Two computers in a shop robot must ride together on four rubber dampers, as one unit that can be lifted out. Design the carrier; 200 a year.

Measured from the centre of the damper pattern, the dampers are at (±85, ±122) mm, 20 mm across and 15 mm high, with M5 threads in their tops. The larger computer weighs 4.5 kg, is 110 × 210 mm in plan and 230 mm high, centred at x = 48, with M4 threads in its base on 90 × 170 mm. The smaller weighs 1.6 kg, 60 × 180 mm, centred at x = −67, threads on 40 × 140 mm.

Side walls stand at x = −122 and +118. Expect a 2 g knock from the side, which with the weight puts about 57 N on one damper.

All fixings lie in one plane and the computers' cases are stiff boxes, so the carrier can be a flat plate with no folds. I laser-cut it from 3 mm aluminium 5052-H32, 216 × 272 mm with R10 corners. It leaves 14 and 10 mm to the side walls for the dampers' sway.

The M5 holes lie 122 mm from the middle, beyond the 105 mm half-length of the larger computer. Their screws can be undone from above with both computers in place, and the unit lifts out whole. The computers are screwed from below through 4.5 mm holes; the 15 mm dampers leave space for the heads, so there are no countersinks.

Between a damper and the nearest computer screw the plate spans up to 52 mm. At 57 N that is 3.0 Nm. If only a 50 mm wide strip carries it, the stress is about 40 MPa, far below yield.

The model, in OpenSCAD:

```openscad
// Computer tray. The centre of the damper pattern, from which the brief measures, is here at x = -28, y = 0.

$fn = 96;

PLATE_T = 3;
RACK_X = -28;
RACK_W = 216;
RACK_L = 272;
RACK_R = 10;
DAMPER_PITCH = [170, 244];
VISION_X = 20;
VISION_SIZE = [110, 210, 230];
NAVIGATION_X = -95;
NAVIGATION_SIZE = [60, 180, 170];
CLEAR_4 = 4.5;
CLEAR_5 = 5.5;

// The four corners of a hole pattern.
module grid(dx, dy, x = 0, y = 0) {
    for (i = [-1, 1], j = [-1, 1])
        translate([x + i * dx / 2, y + j * dy / 2])
            children();
}

module computer_holes(size, x) {
    grid(size[0] - 20, size[1] - 40, x)
        circle(d = CLEAR_4);
}

module tray() {
    linear_extrude(height = PLATE_T)
        difference() {
            translate([RACK_X, 0])
                offset(r = RACK_R)
                    square([RACK_W - 2 * RACK_R, RACK_L - 2 * RACK_R], center = true);
            grid(DAMPER_PITCH[0], DAMPER_PITCH[1], RACK_X)
                circle(d = CLEAR_5);
            computer_holes(VISION_SIZE, VISION_X);
            computer_holes(NAVIGATION_SIZE, NAVIGATION_X);
        }
}

tray();
```
